A robot sweeper shows its state by an upright blue light strip in its front panel. One piece must hold the diffuser and the LED board in line behind that panel. Depths run rearward from the panel's rear face, at the strip's middle.

- Panel: rear face curved across the strip with a 1,101 mm radius. Its window is 297.2 x 27.2 mm. No screws may show.
- Diffuser: 295 x 26 x 6 mm, corner radius 6 mm, rear face at 2 mm, bonded in.
- LED board: 296 x 20 mm, front face at 19 mm, two 2.9 mm tapping screws 286 mm apart. It must be replaceable.
- 24 LEDs, about 11.5 mm apart, should read as one even band, and no light may leak sideways.
- 200 a year.

An even band needs distance. From the LEDs to the diffuser are 17 mm, more than the 11.5 mm between LEDs, so their cones overlap. A shaft with 2 mm walls bridges that distance and keeps the light from the sides. Only a slit of about 0.7 mm stays open to the rear, along each edge of the board. The shaft is 273 x 22 mm inside at the front, which leaves a ledge all round for the diffuser, in a pocket with 0.3 mm of play at the sides and 0.8 mm at the ends. At each end 11 mm of the diffuser lie on that ledge and get no light from behind, so the band is 273 mm long, not 295 mm. The shaft can't reach further, because the board's screws are in the way. So I ask the diffuser's designer to have its front painted black over those 11 mm at each end. Left clear, they would let the band trail off into dim ends.

The panel allows no screws, so the tray is bonded. Its flange is 303 x 40 mm, with a front face curved to fit the panel, and gives a glue land about 6 mm wide along both long sides.

Behind, two 6 mm bosses take the board's screws. They stand just outside the shaft's ends.

At 200 a year a mould for so long and thin a piece isn't worth it. I have it sintered from PA12 powder, which needs no supports in the shaft, and dyed black.

The part in build123d (millimetres):

```python
"""Long tray. x runs up the strip and z forward; the panel's rear face is at z = 1, so a depth in the brief is 1 - z."""

from math import radians, tan
from build123d import *

SIDES = (-1, 1)  # lower and upper end of the strip
CROWN_R = 1100
LAP = 1
DRAFT = 1
STRIP_W = 26
LONG_STRIP = 296
SHORT_STRIP = 104
Z = Vector(0, 0, 1)
UP = (Align.CENTER, Align.CENTER, Align.MIN)
CUT, FLIP = Mode.SUBTRACT, Rot(180, 0, 0)


def shifted(seats, by):
    return [s * Pos(0, 0, by) for s in seats]


def behind(seats, grip):
    """The same places, sunk by a grip and turned to face the other way."""
    return [s * FLIP for s in shifted(seats, -grip)]


def within(frames, seats):
    return [f * s for f in frames for s in seats]


def window(plane, middle, size, radius):
    with BuildSketch(plane) as s:
        with Locations([middle]):
            RectangleRounded(*size, radius)
    return s.sketch


def boss(places, d, height):
    """Drafted bosses on the part being built."""
    with Locations(*places):
        Cone(d / 2, d / 2 - height * tan(radians(DRAFT)), height, align=UP)


def cored(seats, d, depth):
    """Holes for tapping screws; they narrow inward."""
    with Locations(*(s * FLIP for s in seats)):
        Cone(d / 2 + 0.05, d / 2 + 0.05 - depth * tan(radians(0.6)), depth, align=UP, mode=CUT)


STRIP_LENGTHS = [LONG_STRIP, SHORT_STRIP, SHORT_STRIP]
LED_Z = -18


def led_screws(length):
    return behind([Pos(s * (length / 2 - 5), 0, 0) for s in SIDES], 0)


TRAY_BACK, TRAY_WALL = -3, 2


def light_shaft(length, more):
    """The shaft between an LED board and its diffuser, or its offset."""
    with BuildPart() as p:
        extrude(window(Plane.XY.offset(-1), (0, 0), (length - 23 + 2 * more, STRIP_W - 4 + 2 * more), 3 + more), -1 - LED_Z, dir=-Z, taper=DRAFT)
    return p.part


k = 0

length = STRIP_LENGTHS[k]
screws = within([Pos(0, 0, LED_Z)], led_screws(length))
with BuildPart() as p:
    extrude(window(Plane.XY.offset(TRAY_BACK), (0, 0), (length + 7, STRIP_W + 14), 6), 6, taper=DRAFT)
    with Locations(Rot(90, 0, 0) * Pos(0, -CROWN_R, 0) if k else Rot(0, 90, 0) * Pos(CROWN_R, 0, 0)):
        Cylinder(CROWN_R + LAP - 0.05, 400, mode=Mode.INTERSECT)
    add(light_shaft(length, TRAY_WALL))
    boss(shifted(screws, LED_Z - TRAY_BACK), 6, TRAY_BACK - LED_Z)
    extrude(window(Plane.XY.offset(-1), (0, 0), (length + 0.6, STRIP_W + 0.6), 6.3), 5, mode=CUT)
    add(light_shaft(length, 0), mode=CUT)
    cored(screws, 2.4, TRAY_BACK - LED_Z)

result = p.part
```
